On a sloping hood, 390 mm down the slope and 570 mm wide, a service hatch of 280 x 430 mm needs a flap that keeps dust out and opens by hand. Distances run down the slope from the hinge axis, which lies 5 mm above the surface near the ridge: the hatch spans 43.5 to 323.5 mm and is centred across the width. Two weld-on hinge barrels of 10 mm diameter carry the flap. It closes onto a magnet 20 mm in diameter and 12 mm high, 344 mm down and 228 mm to one side, which holds with 15 N. A bow handle with two M5 threads 196 mm apart goes across the width near the free edge. 20 a year.

A flat sheet would flex and let dust in at its edges, so the flap is a shallow tray. It is 1.5 mm DC01, laser-cut and bent on four sides, 366 x 510 mm, powder-coated.

The tray overlaps the hatch by at least 38 mm all round. The magnet finds room between hatch and rim.

The depth follows from the magnet. The tray's outer face is 13.5 mm above the hood, so its inner face lies at 12 mm and touches the magnet. The rims end 1 mm above the hood, which saves the paint. But dust and water that run down the slope pass through this gap, and the hatch's edge is flush with the hood, so the rims alone do not keep them out. The hood's designer is therefore asked for a self-adhesive EPDM strip, 8 mm wide and 10 mm high, on the hood along the hatch's edge, all round. It leads them past the opening, and stays 2 mm clear of the tray and at least 2.5 mm clear of the magnet. Until the hood has this strip, the flap does not keep dust out.

The corners are notched by 4 mm, so the four rims can be bent without tearing. Two 5.5 mm holes take the handle's screws, 355 mm from the hinge axis and close to the free edge, where the least pull opens the magnet.

The model, in CadQuery:

```python
"""Hood flap."""

import cadquery as cq

CLEAR = {5: 5.5}  # ISO 273
DOOR_T = 1.5
DOOR_DEPTH = 13.5
HINGE_D = 10
DOORS = {"Hood flap": (366, 510)}
BOWS = {"Hood flap": (355, 0)}
BOW_L = 220


def folded(plane, origin, width, length, t=DOOR_T, r=DOOR_T):
    """A bent sheet with a rim down each side, reaching length to both sides of the plane."""
    return (
        cq.Workplane(plane, origin=origin)
        .moveTo(-width / 2, 1)
        .vLineTo(DOOR_DEPTH - r - t)
        .tangentArcPoint((r + t, r + t))
        .hLineTo(width / 2 - r - t)
        .tangentArcPoint((r + t, -r - t))
        .vLineTo(1)
        .hLineTo(width / 2 - t)
        .vLineTo(DOOR_DEPTH - r - t)
        .tangentArcPoint((-r, r))
        .hLineTo(-width / 2 + r + t)
        .tangentArcPoint((-r, -r))
        .vLineTo(1)
        .close()
        .extrude(length, both=True)
    )


name = "Hood flap"

(wide, high), x0, relief = DOORS[name], HINGE_D / 2, 2 * DOOR_T + 1
middle = (x0 + wide / 2, 0, 0)
across_x = folded("XZ", middle, wide, high / 2 - relief)
across_y = folded("YZ", middle, high, wide / 2 - relief)

x, y = BOWS[name]
tray = (
    across_x.union(across_y)
    .faces(">Z")
    .workplane(origin=(x, y, DOOR_DEPTH))
    .pushPoints([(0, BOW_L / 2 - 12), (0, 12 - BOW_L / 2)])
    .hole(CLEAR[5])
)

result = tray
```
